This part holds the two charging contacts under a robot's nose and steers them on to the dock. The datum is midway between the contacts, which are M8 brass studs 60 mm apart with heads 25 across and 4 thick, facing down; they carry 20 A at 48 V and must be insulated from each other and from the steel base plate above. The plate's underside is 31 mm above the floor, and nothing should hang lower than 15. The plate is open around the studs, 90 wide, and has M5 threads at ±45 across, 28 behind, and on the centreline 40 ahead. The dock's slot, 20 wide and 15 deep, meets the robot 76 ahead at 0.08 m/s. 100 are made a year.

One flat piece can be insulator, carrier and guide if its outline does the steering. Acetal insulates, slides well on the dock and takes knocks. At 100 a year I cut it by laser from 8 mm sheet, with no mould to pay for.

The body is 112 wide, enough to go round the outer screws. Ahead it narrows to a nose 18 wide that enters the slot with 1 mm each side. All corners have a radius of 8, so the nose finds the slot if it arrives a little off.

The studs go through 8.3 holes; their heads stay 35 mm apart. The three screw holes are 7.3, wide enough for steel sleeves of 7 mm, so that the screws clamp on metal and the plastic cannot creep loose. With the 4 mm heads the lowest point is 19 above the floor.

The part in CadQuery (millimetres):

```python
"""Charge shoe."""

import cadquery as cq

SHOE_T = 8
SLEEVE_D = 7
CONTACT_X = 30
FEET = [(-45, 28), (45, 28), (0, -40)]  # screw holes of this shoe


def mirrored(half):
    """An outline from its right half."""
    return [*half, *[(-x, y) for x, y in reversed(half)]]


result = (
    cq.Workplane("XY")
    .polyline(mirrored([(9, -76), (9, -54), (56, -24), (56, 38)]))  # the nose finds the dock's guide
    .close()
    .extrude(SHOE_T)
    .edges("|Z")
    .fillet(8)
    .faces(">Z")
    .workplane(origin=(0, 0, 0))
    .pushPoints(FEET)
    .hole(SLEEVE_D + 0.3)
    .pushPoints(mirrored([(CONTACT_X, 0)]))
    .hole(8.3)
)
```
